Forty-six crossed rollers, 3 mm across and 2.9 long, run in this fixed ring of a robot joint on a 45 mm circle, 5.3 mm above its rear face, under 146 N m of tilt, 6.8 kN radially or 15.4 kN axially. The inner ring is in one piece and in place before the rollers; a gear flange enters from behind with a rim 50 mm across and 0.8 tall, plus 0.78 mm for an O-ring, and a lip seal of 50 x 2.5 mm from the front. The machine fits round the 60 h7 outside and against the front face at 11 mm, with M2.5 screws passing through at twelve places on a 54.5 mm circle from 15° (ten are the machine's; those at 165° and 345° are the joint's own, and their heads stand 2.5 mm out of the front face, so the machine needs room for them), while from behind twelve M2 screws reach 4 mm in (54.2 mm circle; 22.5°, 52.5° and 67.5° in each quarter) and a 2 mm dowel 2.5 mm at 277.5°; 1,500 a year.

Line contact at these loads needs a hard track over a tough core. The ring is 16MnCr5, turned and drilled soft, carburised on the raceway only, quenched, ground and blackened. The screw holes are stopped off from the carbon, because only 1.2 mm separates them from the raceway's root.

The ring stays whole, so no split runs across it. The rollers measure 4.0 mm over their chamfered corners and go in through a radial hole of 4.5 mm at 90°. A plug closes it, held by a 2 mm cross pin in a hole 9.9 mm deep from the rear. A 1.2 mm hole runs on to the front, so the pin can be driven out again. Ring and plug are ground as a pair.

The vee ends in a round relief of 0.5 mm radius, which gives the wheel room and avoids a sharp root. The M2 threads are 4.8 mm deep. The dowel has a loose 2.4 mm hole, since it only sets the angle.

The model, in OpenSCAD:

```openscad
// Bearing outer ring.

$fn = 96;
RING_FN = 180;  // facets round the ring itself
eps = 0.01;

COVER_Z = 4.5;
HOUSING_Z = COVER_Z + 13;
FLANGE_Z = HOUSING_Z + 16;
RING_Z = FLANGE_Z + 2;
SHOULDER_Z = RING_Z + 11;
BODY_D = 60;  // body pilot, h7
OUTPUT_D = 47;  // output pilot, h7
RING_CIRCLE = 54.5;
RING_HOLES = 12;
RING_START = 15;
RING_HOLE_D = 2.9;  // M2.5
M2 = 2;
M2_PITCH = 0.4;
TAP_LEAD = 0.8;  // drilled length under a thread
DOWEL_D = 2;
EDGE = 0.2;
LEAD = 0.3;
GLAND = 0.78;
FLANGE_RIM_D = 50;
FLANGE_RIM_H = 0.8;
ROLLER_D = 3;
RACE_CIRCLE = 45;
RACE_Z = 40.8;
RACE_PRELOAD = 0.002;  // on each roller, set by the rollers' grade
RACE_DEPTH = (ROLLER_D - RACE_PRELOAD) / sqrt(2);
RACE_GAP = 0.5;  // between the rings
RELIEF_R = 0.5;  // at the root of each vee
RING_H = SHOULDER_Z - RING_Z;
MAIN_SEAL = [OUTPUT_D, 50, 2.5];  // bore, outside, width
MAIN_SEAL_Z = 43.8;
FILL_D = 4.5;  // the hole that the rollers go in by
FILL_ANGLE = 90;
FILL_PIN_R = 27.5;
FILL_PIN_DEPTH = 9.9;
KNOCK_OUT_D = 1.2;  // the plug's pin is driven out again to let the rollers in
GEAR_CIRCLE = 54.2;
GEAR_SCREW_STARTS = [22.5, 52.5, 67.5];  // three in each quarter; their heads sit in four pockets of the motor housing, behind the gear flange
GEAR_SCREW_L = 14;
GEAR_HOLE_D = 2.4;
GEAR_DOWEL_ANGLE = 277.5;
GEAR_DOWEL_ROOM = 3.2;
POCKETS = 4;
POCKET_DEPTH = 8;

function spaced(count, start = 0) = [for (k = [0 : count - 1]) start + 360 * k / count];

RING_ANGLES = spaced(RING_HOLES, RING_START);
GEAR_SCREW_ANGLES = [for (turn = spaced(POCKETS), start = GEAR_SCREW_STARTS) turn + start];

// The point at a distance from one corner towards another.
function towards(from, to, distance) =
    let (a = [from[0], from[1]], way = [to[0], to[1]] - a)
    a + way / norm(way) * distance;

// A closed outline from corners [r, z]; a third number chamfers that corner.
function chamfered(corners) =
    let (n = len(corners))
    [for (k = [0 : n - 1])
        let (c = corners[k])
        each len(c) > 2
            ? [towards(c, corners[(k + n - 1) % n], c[2]), towards(c, corners[(k + 1) % n], c[2])]
            : [c]];

module on_circle(d, angles) {
    for (a = angles)
        rotate(a) translate([d / 2, 0, 0]) children();
}

// A hole up from the bottom face.
module hole(d, depth) {
    translate([0, 0, -eps]) cylinder(d = d, h = depth + eps);
}

// The section of the groove: the vee, and the round relief at its root.
module raceway(z) {
    relief = RACE_CIRCLE / 2 + RACE_DEPTH - RELIEF_R;
    polygon([
        [RACE_CIRCLE / 2, z - RACE_DEPTH], [relief, z - RELIEF_R],
        [relief, z + RELIEF_R], [RACE_CIRCLE / 2, z + RACE_DEPTH]
    ]);
    translate([relief, z]) circle(RELIEF_R, $fn = 32);
}

OUTER_LAND_R = (RACE_CIRCLE + RACE_GAP) / 2;
OUTER_SECTION = [
    [FLANGE_RIM_D / 2, 0, EDGE], [BODY_D / 2, 0, EDGE],
    [BODY_D / 2, RING_H, EDGE], [MAIN_SEAL[1] / 2, RING_H, EDGE],
    [MAIN_SEAL[1] / 2, MAIN_SEAL_Z - RING_Z], [OUTER_LAND_R, MAIN_SEAL_Z - RING_Z],
    [OUTER_LAND_R, FLANGE_RIM_H + GLAND, 2 * LEAD], [FLANGE_RIM_D / 2, FLANGE_RIM_H + GLAND]
];
GEAR_THREAD = HOUSING_Z + POCKET_DEPTH + GEAR_SCREW_L - RING_Z + 2 * M2_PITCH;

difference() {
    rotate_extrude($fn = RING_FN)
        difference() {
            polygon(chamfered(OUTER_SECTION));
            raceway(RACE_Z - RING_Z);
        }
    on_circle(RING_CIRCLE, RING_ANGLES)
        hole(RING_HOLE_D, RING_H + eps);
    on_circle(GEAR_CIRCLE, GEAR_SCREW_ANGLES) {
        hole(M2 - M2_PITCH, GEAR_THREAD + TAP_LEAD);
        hole(M2, GEAR_THREAD);
    }
    on_circle(GEAR_CIRCLE, [GEAR_DOWEL_ANGLE])
        hole(GEAR_HOLE_D, GEAR_DOWEL_ROOM);
    translate([0, 0, RACE_Z - RING_Z])
        rotate([0, 90, FILL_ANGLE])
            cylinder(d = FILL_D, h = BODY_D);
    on_circle(2 * FILL_PIN_R, [FILL_ANGLE]) {
        hole(DOWEL_D, FILL_PIN_DEPTH);
        hole(KNOCK_OUT_D, RING_H + eps);
    }
}
```
